This jaw closes one end of a bar clamp and takes the thrust of the screw. From its back, x runs along the bar toward the work; y runs up from its foot.

- Bar: 30 × 9 mm, R2 corners, centred at y = 29, its end flush with x = 0 and tapered at 30° over the last 1.2 mm, to lead it in. Each side has a channel 1 mm deep, 10 mm wide at its floor. Teeth start at x = 34. No play is allowed.
- Cross pin: 4.09 mm over its knurl, 20 mm long under a 5 × 1.6 mm head, at x = 15.5, y = 29.
- Soft pad, slid down over the tip: inside, 31.6 mm wide from x = 26.7 to 33, with an R30.8 crown about y = 151. Its back lips leave a 21 mm gap up to y = 173. On its front wall, a barb catches at y = 142.2 and a rib starts at y = 173, each 10 mm wide and 0.8 mm proud.
- Thrust: 3 kN toward −x at y = 164; at most 4.6 kN.
- Yearly need: 10,000, for dry workshops.

The slot is the hard-worked place. It is 31 mm long, but the bar's tapered end leaves 29.8 mm to bear. 3 kN at 135 mm from the bar's centre gives a couple of 20.4 kN there, and a peak of 304 MPa on the bar's edges. Ductile iron 600-3 yields at about 370 and casts well in this shape. At 4.6 kN the peak is about 470 MPa, so the slot may bed in slightly.

The slot is broached to 29.92 × 8.99 mm for a press fit, with 0.3 mm of play in the channels so that only edges and sides grip.

The arm is an I-section with a 4.5 mm web. Its back flange is 7 mm thick, and its sides narrow from 24 to 18 mm toward the tip, where the moment fades. It is sand cast on its side, with 1° of draft outside and 6° in the pockets.

The tip carries a plate 29.5 mm wide, cast 2 mm thick over size and faced. A recess 0.8 mm deep takes the pad's rib. The pin's head lies in a panel 1.5 mm deep.

The part in CadQuery (millimetres):

```python
"""Fixed jaw."""

import math

import cadquery as cq

THROAT = 120
FOOT = 14  # the jaws reach this far past the rail's outer edge
RAIL_H = 30
RAIL_T = 9
RAIL_R = 2
CHANNEL_FLAT, CHANNEL_R, CHANNEL_DEPTH = 10, 3, 1
RAIL_MID, RAIL_TOP = FOOT + RAIL_H / 2, FOOT + RAIL_H
AXIS = RAIL_TOP + THROAT
JAW_W, KNEE, WEB = 24, 120, 4.5
CAST_DRAFT, POCKET_DRAFT, RIB_DRAFT = 1, 6, 25
EDGE_R = 1.2
CORNER_R = 2.5
NARROWS_FROM = 100
POCKET_FOOT, FLANGE = 57, 4
RIB_W, RIB_H, RIB_PITCH = 5.5, 1.5, 10
PANEL_TOP, PANEL_CORNER, PANEL_DEPTH, PANEL_DRAFT = 46.5, 10, 1.5, 35
TOE_H = 1
RAIL_SEAT = cq.Plane(origin=(0, RAIL_MID, 0), xDir=(0, 0, -1), normal=(1, 0, 0))
FIXED_L, BACK_FLANGE, BACK_BEVEL = 31, 7, (3, 4.5)
TIP_X, TIP_Y, TIP_W = 23, 170, 18
PLATE_BACK, PLATE_FACE, PLATE_W, PLATE_FOOT = 27.5, 33, 29.5, 143
PLATE_STOCK, RECESS_FOOT, RECESS_W, RECESS_R = 2, 171, 12, 3.5
GRIP_EDGES, GRIP_SIDES, SEAT_PLAY = 0.08, 0.01, 0.3  # interference, H7 on a bar drawn to h9 in height; play in the channels
PIN_X = FIXED_L / 2
PIN_HOLE = 4
CAP_PLAY = 0.1
PAD_BACK = 24.5
PAD_FACE = 35.5
PAD_WALL = 2.2
PAD_TOP = 184
PAD_CROWN_R = 33
WINDOW_TOP = 173
PAD_BARB = 0.8


def rail_slot(thickness=RAIL_T, height=RAIL_H, channel=CHANNEL_DEPTH):
    """A slot for the rail, as a solid along x."""
    channels = (
        cq.Workplane(RAIL_SEAT)
        .rarray(2 * (RAIL_T - channel), 1, 2, 1)
        .rect(RAIL_T, CHANNEL_FLAT + 2 * CHANNEL_R)
        .extrude(FIXED_L)
        .edges("|X")
        .fillet(CHANNEL_R)
    )
    return (
        cq.Workplane(RAIL_SEAT)
        .rect(thickness, height)
        .extrude(FIXED_L)
        .edges("|X")
        .fillet(RAIL_R)
        .cut(channels)
    )


def rounded(points):
    """A polygon with its corners rounded."""
    return cq.Sketch().polygon(points + points[:1]).vertices().fillet(CORNER_R)


def half_arm(outline, narrow_y, narrow_w, pocket, panel, bevel):
    """One side of an I-section arm: narrowed toward its tip, with a ribbed pocket and a shallow panel."""
    top = JAW_W / 2
    pocket_mid = (pocket[0][0] + pocket[1][0]) / 2
    ribs = (
        cq.Workplane("XY", origin=(pocket_mid, KNEE, WEB / 2))
        .rarray(RIB_PITCH, 1, 2, 1)
        .rect(RIB_W, AXIS)
        .extrude(RIB_H, taper=RIB_DRAFT)
    )
    hollow = (
        cq.Workplane("XY", origin=(0, 0, top))
        .placeSketch(rounded(pocket))
        .extrude(WEB / 2 - top, taper=POCKET_DRAFT)
        .faces("<Z")
        .edges()
        .fillet(EDGE_R)
        .cut(ribs)
    )

    # The side curves in toward the tip
    sag = top - narrow_w / 2
    radius = ((narrow_y - NARROWS_FROM) ** 2 + sag ** 2) / (2 * sag)

    def side(degrees):
        a = math.radians(degrees)
        return NARROWS_FROM + radius * math.sin(a), top - radius * (1 - math.cos(a))

    beside = (
        cq.Workplane("YZ")
        .moveTo(NARROWS_FROM, top)
        .threePointArc(side(4.5), side(9))
        .lineTo(side(9)[0], JAW_W)
        .lineTo(0, JAW_W)
        .lineTo(0, top)
        .close()
        .extrude(FIXED_L)
    )
    arm = (
        cq.Workplane("XY")
        .polyline(outline)
        .close()
        .extrude(JAW_W, taper=CAST_DRAFT)
        .cut(beside)
    )
    arm = (
        arm.edges()
        .filter(lambda e: e.BoundingBox().zmin > WEB and e.BoundingBox().xmax < PLATE_BACK)
        .chamfer(*bevel)
    )
    arm = (
        arm.edges()
        .filter(lambda e: e.Center().z > 1 and abs(e.Center().y - NARROWS_FROM) > 1)
        .fillet(EDGE_R)
    )
    # The pocket's mouth is one tangent loop, rounded from its foot
    arm = (
        arm.cut(hollow)
        .edges(cq.selectors.NearestToPointSelector((pocket_mid, pocket[0][1], top)))
        .fillet(EDGE_R)
    )
    recess = (
        cq.Workplane("XY", origin=(0, 0, top))
        .placeSketch(rounded(panel))
        .extrude(-PANEL_DEPTH, taper=PANEL_DRAFT)
    )
    # The panel's foot is cut back, so that the flanges stand out as toes
    half_w = (panel[1][0] - panel[0][0]) / 2
    toes = (
        cq.Workplane("XY", origin=((panel[0][0] + panel[1][0]) / 2, 0, top))
        .polyline([(-half_w - TOE_H, -TOE_H), (half_w + TOE_H, -TOE_H),
                   (half_w - TOE_H, TOE_H), (-half_w + TOE_H, TOE_H)])
        .close()
        .extrude(-top, taper=CAST_DRAFT)
    )
    return arm.cut(recess).cut(toes)


def fixed_jaw_casting():
    front = FIXED_L - FLANGE
    outline = [(0, 0), (FIXED_L, 0), (FIXED_L, WINDOW_TOP), (TIP_X, TIP_Y), (0, KNEE)]
    apex = KNEE + (PLATE_BACK - BACK_FLANGE) * (TIP_Y - KNEE) / TIP_X
    pocket = [(BACK_FLANGE, POCKET_FOOT), (PLATE_BACK, POCKET_FOOT), (PLATE_BACK, apex), (BACK_FLANGE, KNEE)]
    panel = [(BACK_FLANGE, -FOOT), (front, -FOOT), (front, PANEL_TOP - PANEL_CORNER),
             (front - PANEL_CORNER, PANEL_TOP), (BACK_FLANGE, PANEL_TOP)]
    # The plate that carries the pad, crowned like it
    face = PLATE_FACE + PLATE_STOCK
    crown = (
        cq.Workplane("YZ")
        .center(PAD_TOP - PAD_CROWN_R, 0)
        .circle(PAD_CROWN_R - PAD_WALL)
        .extrude(PAD_FACE)
    )
    plate = (
        cq.Workplane("XY")
        .polyline([(PAD_BACK + PAD_WALL + CAP_PLAY, PLATE_FOOT), (face, PLATE_FOOT), (face, PAD_TOP),
                   (PLATE_BACK + CAP_PLAY, PAD_TOP)])
        .close()
        .extrude(PLATE_W / 2, taper=CAST_DRAFT)
        .intersect(crown)
        .faces(">Z")
        .edges()
        .fillet(EDGE_R)
    )
    arm = half_arm(outline, TIP_Y, TIP_W, pocket, panel, BACK_BEVEL)
    return plate.union(arm).mirror("XY", union=True)


def seat():
    """The fixed jaw's slot bears on the whole width of the rail's edges, round corners included."""
    return rail_slot(RAIL_T - GRIP_SIDES, RAIL_H - GRIP_EDGES, CHANNEL_DEPTH - SEAT_PLAY)


# The plate is faced, and recessed for the land in the pad
facing = (
    cq.Workplane("YZ", origin=(PLATE_FACE, 0, 0))
    .rect(2 * PAD_TOP, 2 * PLATE_W)
    .extrude(2 * PLATE_STOCK)
)
land = (
    cq.Workplane("YZ", origin=(PLATE_FACE, PAD_TOP, 0))
    .rect(2 * (PAD_TOP - RECESS_FOOT), RECESS_W)
    .extrude(-PAD_BARB)
    .edges("|X")
    .fillet(RECESS_R)
)
pin = (
    cq.Workplane("XY", origin=(PIN_X, RAIL_MID, 0))
    .circle(PIN_HOLE / 2)
    .extrude(JAW_W, both=True)
)

result = fixed_jaw_casting().cut(facing).cut(land).cut(seat()).cut(pin)
```
